This is the fixed base of a robot's water monitor: 10 bar water rises through it while the head pans on a hollow 80 mm spindle. Datum is the pan axis on the mounting flange, which has holes for four M16 screws (at 45 degrees) and two 8 mm dowels on a 139.7 mm circle. A bearing 100 mm across sits from 30 to 40 mm up; a worm wheel 134.4 mm across is centred at 60. Its worm runs fore and aft at that height, 76.3 mm to the left, in 32 mm bearings, its front end 44 mm ahead of the axis. The motor's face is 74 mm behind, with four M5 screws on a 48 mm square. A cover at 90 mm holds the top bearing and is pulled up with 5 kN. Its spigot, 139.9 mm across and 6 mm long, centres it in the base, and a 4 mm pin, 74 mm to the right of the axis and 66 mm ahead, keeps it from turning. The jet pushes back with 1.6 kN, 287 mm up. Outdoor use, fire water; 100 a year.

Bearing seat, wheel room and worm bore must agree closely, so I mill one block of 6061, 208 x 148 x 90 mm, and powder coat it. At 100 a year a casting would still need all these faces cut.

From the top come a 140 mm room, 2.8 mm clear of the wheel, then the 100 mm bearing seat, then an 80.3 mm bore round the spindle with an O-ring groove. Between seal and bearing a 4 mm weep hole lets out what passes the seal.

The floor is 40 mm thick because the M16 threads are blind and 23 mm deep. The worst case is a jet in line with one screw, which then takes 1.6 × 287 / 139.7 = 3.3 kN; water pressure adds about 1.4 kN. A groove underneath takes the flange's O-ring.

The worm's tunnel is bored from the motor's face in one line, so both its bearings and the motor share an axis. Six M6 threads hold the cover, at 0.84 kN each on average.

The part in build123d (millimetres):

```python
"""Pan housing."""

import math
from collections import namedtuple
from build123d import *

Y = Vector(0, 1, 0)
Z = Vector(0, 0, 1)
SIDES = (1, -1)
BASE = (Align.CENTER, Align.CENTER, Align.MIN)
PITCH = {3: 0.5, 4: 0.7, 5: 0.8, 6: 1, 8: 1.25, 10: 1.5, 12: 1.75, 16: 2}
LEAD_IN = 1
FIT = 0.02
B7201 = (12, 32, 10)
B61816 = (80, 100, 10)
SUNK_HEAD = 11.2
PIPE_D = 76
PIPE_WALL = 5
DECK_PCD = 139.7
DECK_DOWEL = (8, 20)
MODULE = 2
WORM_D = 24
PAN_TEETH = 64
TILT_TEETH = 40
LEAD_ANGLE = math.degrees(math.asin(MODULE / WORM_D))
AXIAL_MODULE = MODULE / math.cos(math.radians(LEAD_ANGLE))
PAN_CENTRES, TILT_CENTRES = (round((AXIAL_MODULE * n + WORM_D) / 2, 1) + 0.1 for n in (PAN_TEETH, TILT_TEETH))
WORM_FRONT = 44
PAN_LEFT = 108
PAN_RIGHT = -100
PAN_HALF = 74
PAN_H = 90
PAN_GEAR_Z = 60
PAN_FLOOR = 40
PAN_ROOM = 140
PAN_COVER_SCREWS, COVER_PIN, COVER_PIN_AT = [(x, y) for x in (-88, -45, 45) for y in (-64, 64)], (4, 45), (-74, -66)
PAN_MOTOR = (56, 105, 60, 24, 5)
SWIVEL = 80
SWIVEL_GAP = 0.3
SEAL_PLAY = 0.1
WEEP = 4
MOVING_SEAL_DEPTH = 2.6
SWIVEL_GROOVE_W = 3.6


def polar(r, angle):
    return r * math.cos(math.radians(angle)), r * math.sin(math.radians(angle))


def ring(pcd, count, start=0, centre=(0, 0)):
    return [tuple(c + v for c, v in zip(centre, polar(pcd / 2, start + 360 * k / count))) for k in range(count)]


def at(x, y, z, up=Z, right=None):
    return Plane((x, y, z), x_dir=right, z_dir=up).location


def corner(before, point, after, r):
    """Start, middle and end of the arc that rounds a corner."""
    a, b = (before - point).normalized(), (after - point).normalized()
    half = math.radians(a.get_angle(b)) / 2
    return point + a * (r / math.tan(half)), point + (a + b).normalized() * (r / math.sin(half) - r), point + b * (r / math.tan(half))


def outline(points, plane=Plane.XY):
    """A sketch through corners (u, v) or (u, v, radius)."""
    if sum(a[0] * b[1] - b[0] * a[1] for a, b in zip(points, points[1:] + points[:1])) < 0:
        points = points[::-1]
    spots = [Vector(p[0], p[1]) for p in points]
    arcs = [corner(spots[k - 1], spots[k], spots[(k + 1) % len(spots)], p[2]) if len(p) > 2 and p[2] else (spots[k],) for k, p in enumerate(points)]
    edges = []
    for arc, following in zip(arcs, arcs[1:] + arcs[:1]):
        if len(arc) > 1:
            edges.append(Edge.make_three_point_arc(*arc))
        if (arc[-1] - following[0]).length > 1e-5:
            edges.append(Edge.make_line(arc[-1], following[0]))
    return plane * Face(Wire(edges))


def half_section(points):
    """The sketch of a turned piece, (radius, z), to revolve about Z."""
    return outline(points, Plane.XZ)


def oblong(u0, u1, v0, v1, r=0, plane=Plane.XY):
    return outline([(u0, v0, r), (u1, v0, r), (u1, v1, r), (u0, v1, r)], plane)


def rod(start, along, d, length, mode=Mode.ADD):
    with Locations(at(*start, along)):
        Cylinder(d / 2, length, align=BASE, mode=mode)


Bore = namedtuple("Bore", "kind at along d depth pitch spare", defaults=[None, 3])


def drilled(hole):
    """Diameter and depth of the drill that makes a hole."""
    pitch = hole.pitch or PITCH.get(hole.d, 0)
    if hole.kind.startswith("tap"):
        return round((hole.d - pitch) * 20 + 0.01) / 20, hole.depth + hole.spare * pitch
    return (hole.d - 0.2, hole.depth + 1) if hole.kind == "ream" else (hole.d, hole.depth)


def bore(holes):
    """Drilled, countersunk, reamed and tapped holes in the piece that is being built."""
    for hole in holes:
        d, depth = drilled(hole)
        step = [(d / 2, hole.depth), (d / 2, depth)] if d < hole.d else []
        point = 0 if hole.kind == "flat" else d / 2 / math.tan(math.radians(59))
        mouth = [(SUNK_HEAD / 2, -1), (SUNK_HEAD / 2, 0), (d / 2, (SUNK_HEAD - d) / 2)] if hole.kind == "sunk" else [(hole.d / 2, -1)]
        profile = half_section([(0, -1), *mouth, (hole.d / 2, hole.depth), *step, (0, depth + point)])
        add(at(*hole.at, hole.along) * Solid.revolve(profile, 360, Axis.Z), mode=Mode.SUBTRACT)


def stepped_bore(mouth, along, steps, seats):
    """Bores (diameter, depth) from one mouth; those that are seats for a bearing or seal begin with a lead-in."""
    profile, above = [(0, 0)], 0
    for d, depth in steps:
        profile += [*([(d / 2 + LEAD_IN, above), (d / 2, above + LEAD_IN)] if d in seats else [(d / 2, above)]), (d / 2, depth)]
        above = depth
    add(at(*mouth, along) * Solid.revolve(half_section(profile + [(0, above)]), 360, Axis.Z), mode=Mode.SUBTRACT)


def ring_groove(centre, along, d, width):
    """An O-ring groove in a bore."""
    rod(Vector(*centre) - along * (width / 2), along, d, width, Mode.SUBTRACT)


PIPE_BORE = PIPE_D - 2 * PIPE_WALL
DECK_DOWELS = ring(DECK_PCD, 2)
WORM_SEAT = B7201[1] + FIT


def worm_tunnel(x, face, z, motor):
    """The holes for a worm, its bearings and its motor, all from the rear face."""
    _, _, _, pitch, screw = motor
    return [Bore("flat", (x, face, z), -Y, 25, face + WORM_FRONT + 1.5), Bore("flat", (x, face, z), -Y, WORM_SEAT, face + WORM_FRONT),
            *(Bore("tap", (x + a * pitch, face, z + b * pitch), -Y, screw, 2 * screw) for a in SIDES for b in SIDES)]


def cut_worm_tunnel(holes):
    bore(holes)
    stepped_bore(holes[1].at, -Y, [(WORM_SEAT, 2 * LEAD_IN)], [WORM_SEAT])


SWIVEL_SEAT = B61816[1]
SWIVEL_BORE = SWIVEL + SWIVEL_GAP
SWIVEL_GROOVE = SWIVEL + 2 * MOVING_SEAL_DEPTH
BEARING_STEP, PAN_LIP, FACE_SEAL = 94, 6, (84, 4, 2.3)  # the face seal's groove: mean diameter, width, depth
PAN_SEAL = 15
PAN_GUTTER = 23
PAN_OUTLINE = [(PAN_RIGHT, -PAN_HALF, 12), (PAN_LEFT, -PAN_HALF, 12), (PAN_LEFT, PAN_HALF, 2), (PAN_RIGHT, PAN_HALF, 12)]
NECK_PILOT = SWIVEL + SEAL_PLAY / 2
SWIVEL_SEATS = [SWIVEL_SEAT, SWIVEL_BORE, NECK_PILOT]
PAN_STEPS = [(d, PAN_H - floor) for d, floor in ((PAN_ROOM, PAN_FLOOR), (SWIVEL_SEAT, PAN_FLOOR - B61816[2]), (BEARING_STEP, PAN_GUTTER),
                                                 (SWIVEL_BORE, PAN_LIP), (PIPE_BORE, 0))]
PAN_TOP_TAPS = [Bore("tap", (*p, PAN_H), -Z, 6, 13) for p in PAN_COVER_SCREWS]
COVER_PIN_SEAT = Bore("ream", (*COVER_PIN_AT, PAN_H), -Z, COVER_PIN[0], 10)
PAN_BOTTOM_TAPS = [Bore("tap", (*p, 0), Z, 16, 23) for p in ring(DECK_PCD, 4, 45)]
PAN_DOWEL_SEATS = [Bore("ream", (*p, 0), Z, DECK_DOWEL[0] + SEAL_PLAY, DECK_DOWEL[1] / 2 + 1) for p in DECK_DOWELS]
PAN_WEEP = Bore("drill", (0, PAN_HALF, PAN_GUTTER + WEEP / 2 + 0.5), -Y, WEEP, PAN_HALF - BEARING_STEP / 2 + 1)
PAN_TUNNEL = worm_tunnel(PAN_CENTRES, PAN_HALF, PAN_GEAR_Z, PAN_MOTOR)

with BuildPart() as housing:
    extrude(outline(PAN_OUTLINE), PAN_H)
    stepped_bore((0, 0, PAN_H), -Z, PAN_STEPS, SWIVEL_SEATS)
    ring_groove((0, 0, PAN_SEAL), Z, SWIVEL_GROOVE, SWIVEL_GROOVE_W)
    revolve(oblong((FACE_SEAL[0] - FACE_SEAL[1]) / 2, (FACE_SEAL[0] + FACE_SEAL[1]) / 2, 0, FACE_SEAL[2], plane=Plane.XZ), mode=Mode.SUBTRACT)
    bore([*PAN_TOP_TAPS, COVER_PIN_SEAT, *PAN_BOTTOM_TAPS, *PAN_DOWEL_SEATS, PAN_WEEP])
    cut_worm_tunnel(PAN_TUNNEL)

result = housing.part
```
